Design the waist belt that holds up a leg exoskeleton when it is worn without its harness. The datum is the centre of the metal block behind the wearer's hips. The block offers two M4 threads, 30 mm to each side and about 6 mm below the datum, in bosses whose faces stand 16 mm ahead of it. Washers of 9 mm go under the screws.

The belt goes round a waist about 300 mm wide and 220 mm deep, above the bosses. When the harness is worn too, its pad lies 16 mm ahead of the datum and the belt must pass inside it. A 30 mm lacing dial on one M3 screw closes the belt in front. With both feet off the ground it carries about 100 N. It gets wet with rain and sweat. We build 100 a year.

A strap alone would have to pass at screw height, below the waist. So the belt is one piece of 3 mm fabric with two parts: a 32 mm band that lies 14 to 46 mm above the datum, and a tab 120 mm wide that drops 34 mm from it to the block.

The tab has two 5 mm holes, whose play lets the fabric settle on the bosses. Each screw carries 50 N, or 50 / (4 × 3) = 4 MPa on the fabric, and 11.5 mm of material remains below each hole.

The band is 913 mm long. On the stated waist its ends stay 18 mm apart, which leaves the lace something to draw in. Its width just carries the dial, whose 3.4 mm hole lies 24 mm from the middle. With a plain end opposite, the lace has no hold and the dial cannot close the belt. So that end has two 5 mm holes, 24 mm from the middle and 8 mm above and below the band's centre line. Brass eyelets of 4 mm bore and 5 mm barrel are pressed into them, and the lace loops through both. Between each hole and the band's end 12.5 mm of fabric remains. Tab, band and holes are cut flat in one go, with no seam in the load path.

The part in OpenSCAD (millimetres):

```openscad
// Lower belt. Holds the leg frame when it is worn alone.

$fn = 96;
eps = 0.01;

HIP_AT = [0, -127, 952];  // middle of the rear hip block
WAIST_X = 154;
WAIST_BACK = -111;
WAIST_R = 73;

WAIST_FLAT = WAIST_X - WAIST_R;
LOWER_T = 3;
LOWER_Z = [966, 998];
LOWER_DIAL_X = 24;
LOWER_TAB_X = 60;
LOWER_TAB_Z = 932;
LOWER_TAB_R = 14;
LOWER_R = WAIST_R - LOWER_T / 2 - 0.3;
LOWER_SIDE = 80;   // straight between the corners at each side
LOWER_FRONT = 72;  // straight from each front corner to the open end
LOWER_SCREWS = [for (x = [-30, 30]) [x, HIP_AT[2] - 6]];
LOWER_MID_Z = (LOWER_Z[0] + LOWER_Z[1]) / 2;
LACE_EYELETS = [for (rise = [-8, 8]) [-LOWER_DIAL_X, LOWER_MID_Z + rise]];  // the dial's lace loops through both

// The waist's plan, with corners of radius r about fixed centres.
module waist(r) {
    hull()
        for (x = [-WAIST_FLAT, WAIST_FLAT], y = [0, LOWER_SIDE])
            translate([x, WAIST_BACK + WAIST_R + y])
                circle(r, $fn = 360);
}

// The belt's plan, open at the front.
module band() {
    gap = 2 * (WAIST_FLAT - LOWER_FRONT);
    difference() {
        waist(LOWER_R + LOWER_T / 2);
        waist(LOWER_R - LOWER_T / 2);
        translate([-gap / 2, 0])
            square([gap, WAIST_X]);
    }
}

// The tab seen from the front, rounded at its lower corners.
module tab() {
    z = LOWER_TAB_Z + LOWER_TAB_R;
    hull() {
        for (side = [-1, 1])
            translate([side * (LOWER_TAB_X - LOWER_TAB_R), z])
                circle(LOWER_TAB_R);
        translate([-LOWER_TAB_X, z])
            square([2 * LOWER_TAB_X, LOWER_Z[0] - z + eps]);
    }
}

// A peg from the middle of the waist: way 1 to the front, -1 to the back.
module peg(at, way, d, length) {
    translate([at[0], 0, at[1]])
        rotate([-90 * way, 0, 0])
            cylinder(d = d, h = length);
}

difference() {
    union() {
        translate([0, 0, LOWER_Z[0]])
            linear_extrude(LOWER_Z[1] - LOWER_Z[0])
                band();
        translate([0, WAIST_BACK + 0.3 + LOWER_T, 0])
            rotate([90, 0, 0])
                linear_extrude(LOWER_T)
                    tab();
    }
    for (at = LOWER_SCREWS)
        peg(at, -1, 5, 150);
    peg([LOWER_DIAL_X, LOWER_MID_Z], 1, 3.4, 150);
    for (at = LACE_EYELETS)
        peg(at, 1, 5, 150);
}
```
